- Locates a slide switch behind an opening in the side wall of a small wooden robot.
- Datum: centre of the opening, on the wall's inner face.
- Switch, without screw ears: body 6.7 wide × 12.7 high × 6.4 mm deep, its face against the wall. Its knob slides up and down by 2.2 mm.
- The rear wall, 2.7 mm thick, has its inner face 6.5 mm behind the datum.
- A hinge disc of 5.25 mm radius turns in the side wall, flush with its inner face. Its axis is 9.2 mm behind and 12 mm above the datum. Nothing may rub on it.
- Load: a fingertip sliding the knob. A push inward is taken elsewhere.
- The switch must be replaceable.
- 500 a year, for use in classrooms.

The switch has no ears to screw down, so a frame round its body holds it against the slide of the knob. The frame is laser-cut from 2.7 mm MDF and glued flat to the wall.

Its opening is 6.9 × 12.9 mm, 0.1 mm a side round the switch. Hot-melt holds the switch in it and peels off for a change. The outside is 13 × 19 mm, which leaves a rim of 3.05 mm and brings one edge exactly to the rear wall. There a single finger, 2.6 mm wide, enters a slot and sets the height, so nobody has to line the frame up by eye.

A square upper corner would lie only 3.7 mm from the hinge axis, against the turning disc. Cutting the corners by 3 mm moves the edge out to 5.8 mm, about 0.5 mm clear. All four are cut alike. The rim is still 2.2 mm wide at its narrowest, beside the cuts.

CAD program (build123d, mm):

```python
"""Switch plate. Frames the switch behind its opening; a finger in the rear wall places it"""

from build123d import *

T = 2.7  # thin MDF, a stock size in Korea; set to each batch of sheet, as the laser's kerf is
LEG_FINGER = T
GLUE_PLAY = 0.1  # comes off the width of each finger
SEAT_PLAY = 0.1  # a side, round a bought part in its cut-out
ROOM = 60
INNER = ROOM / 2
SWITCH_Y = 23.5
SWITCH_PLATE_H = 19
SWITCH_PLATE_CORNER = 3
SWITCH_L = 12.7
SWITCH_W = 6.7
ALONG_Y = 90


def fingers(middles, way, count, width, depth=T):
    """Rows of fingers, most of them one sheet deep."""
    with Locations(*middles), Locations(Rot(Z=way)), GridLocations(2 * width, 0, count, 1):
        Rectangle(width - GLUE_PLAY, depth)


with BuildPart() as plate:
    with BuildSketch() as outline:
        Rectangle(2 * (INNER - SWITCH_Y), SWITCH_PLATE_H)
        chamfer(outline.vertices(), SWITCH_PLATE_CORNER)  # clears the hinge disc
        fingers([(INNER - SWITCH_Y + T / 2, 0)], ALONG_Y, 1, LEG_FINGER)
        Rectangle(SWITCH_W + 2 * SEAT_PLAY, SWITCH_L + 2 * SEAT_PLAY, mode=Mode.SUBTRACT)
    extrude(amount=T)

result = plate.part
```
